This plate is the roof of a robot's vacuum gripper: the wrist adapter bolts on above, the gripper's box hangs below, and a camera bracket is carried at one side.

Coordinates are from the tool axis, X along the box. The box is 110 × 80 mm with 5 mm corners, M4 threads at X ±50, Y ±35, and 3 mm pins at X ±50, Y -22. The adapter has a 24.96 mm pilot, 4 long, and a 6 mm pin at X 0, Y 25 that stands 4 mm out. Four M6 bolts on a 50 mm circle, at 45° and every 90°, come up from inside the box. The bracket is 3 mm sheet, held by two M4 × 10 from above at X ±33, Y -33.

The box comes off for service and has to return to the same place. Load is 100 N downward. Damp cloths; 500 a year.

A flat plate is all this needs, so it is laser cut from 5 mm 6061-T6, tumbled and painted, with the fits finished afterwards. The outline follows the box.

At 100 N, two corners pull 50 N on a lever of 32 mm. Across the bolt holes the section modulus is 66.8 × 5² / 6 = 278 mm³, so the stress is about 6 MPa. The thickness serves the adapter's 4 mm pilot and pin, and gives the bracket's M4 threads 5 mm of metal.

Two tight round holes in each pair would fight over every small error in spacing. So each pair has one round fit and one slot that points at it. The 25 mm hole centres the adapter, and the 6 mm pin stands in a radial slot. For the box, the pin at X -50 has a 3.03 mm hole and the one at X 50 a slot 3.05 mm wide. The M6 and box screws pass through clearance holes of 6.6 and 4.5 mm.

The model, in CadQuery:

```python
"""Top plate."""

import cadquery as cq

CLEARANCE = {2: 2.4, 3: 3.4, 4: 4.5, 6: 6.6, 8: 9}
DOWEL = (3, 8)
ISO_CIRCLE = 50
ISO_PIN = 6
ADAPTER_PILOT = (25, 4)  # into the top plate
PLATE = 5
BOX = (110, 80, 60)
BOX_CORNER = 5
BRACKET_LAP = 14  # of its foot on the top plate
BRACKET_SCREWS = 66

TOOL_PIN = (0, ISO_CIRCLE / 2)
BOX_PORTS = (BOX[0] - 2 * BOX_CORNER, BOX[1] - 2 * BOX_CORNER)
BOX_DOWELS = [(x * BOX_PORTS[0] / 2, -22) for x in (-1, 1)]  # the gripper comes off the top plate by its four upper screws, and goes back on these
BRACKET_HOLES = [(x * BRACKET_SCREWS / 2, (BRACKET_LAP - BOX[1]) / 2) for x in (-1, 1)]
TOP_PLATE_FITS = [([(0, 0)], ADAPTER_PILOT[0]), (BOX_DOWELS[:1], DOWEL[0] + 0.03)]
TOP_PLATE_SLOTS = [(TOOL_PIN, 90, ISO_PIN + 0.03), (BOX_DOWELS[1], 0, DOWEL[0] + 0.05)]
SLOT_PLAY = 1

plate = (
    cq.Workplane("XY")
    .box(BOX[0], BOX[1], PLATE, centered=(True, True, False))
    .edges("|Z")
    .fillet(BOX_CORNER)
    .faces(">Z")
    .workplane(origin=(0, 0, PLATE))
    .polarArray(ISO_CIRCLE / 2, 45, 360, 4)
    .hole(CLEARANCE[6])
    .rarray(*BOX_PORTS, 2, 2)
    .hole(CLEARANCE[4])
    .pushPoints(BRACKET_HOLES)
    .hole(4)
)
for places, d in TOP_PLATE_FITS:
    plate = plate.pushPoints(places).hole(d)
for place, angle, width in TOP_PLATE_SLOTS:
    plate = plate.pushPoints([place]).slot2D(SLOT_PLAY + width, width, angle).cutThruAll()

result = plate
```
